We need 20 small bushes a year for an adjustable bearing axle in a printed resin wall.

Measure from the wall's inner face. The wall is 2.8 mm thick and has a 4.5 mm hole, with room for a wider, shallow seat on the inside. The axle's ground shoulder is 3 mm in diameter. Before it is tightened, it must be able to shift 0.15 mm in every direction so that the bearing can be set against its rail.

A screw head 5.7 mm across bears on the outside. A shim, 4.2 mm outside and 3.02 mm inside, bears level with the wall's inner face. Tightening must not squeeze the resin. Once set, the axle must resist 60 N across it. The bush stays in the wall for good, in a dry room.

The bush must let the axle move while loose and grip it when tight. It is turned from stainless steel 303, which gives square clamping faces at both ends.

The bore is 3.3 mm, which leaves the 0.15 mm shift all round the 3 mm shoulder. The barrel is 4.48 mm in diameter and is bonded into the 4.5 mm hole. A 6 × 0.4 mm flange sinks into the inside of the wall and ends level with it.

The whole bush is 3.0 mm long, so it stands 0.2 mm proud outside. The screw head therefore presses on steel and not on resin. Friction at the head and the shim holds the setting: at a coefficient of 0.15, 60 N needs 60 / (2 × 0.15) = 200 N of clamp. The barrel spreads the same 60 N over 4.48 × 2.4 mm of resin, a mean pressure of 5.6 MPa.

The part in OpenSCAD (millimetres):

```openscad
// Setting collar. Its flange's underside lies on z = 0, so the wall's inner face is at z = 0.4. Z points out of the wall, toward the shim.

$fn = 96;

CHEEK_T = 2.8;
SETTING_HOLE = 3.3;
COLLAR_D = 6;
COLLAR_T = 0.4;
COLLAR_SEAT = 4.5;
BARREL_D = COLLAR_SEAT - 0.02;
COLLAR_L = CHEEK_T + 0.2;  // it stands proud, so that the screw's head bears on steel alone

r = SETTING_HOLE / 2;
end = COLLAR_T - COLLAR_L;

// A half section from (radius, z), to revolve about Z.
rotate_extrude()
    polygon([
        [r, end],
        [BARREL_D / 2, end],
        [BARREL_D / 2, 0],
        [COLLAR_D / 2, 0],
        [COLLAR_D / 2, COLLAR_T],
        [r, COLLAR_T]
    ]);
```
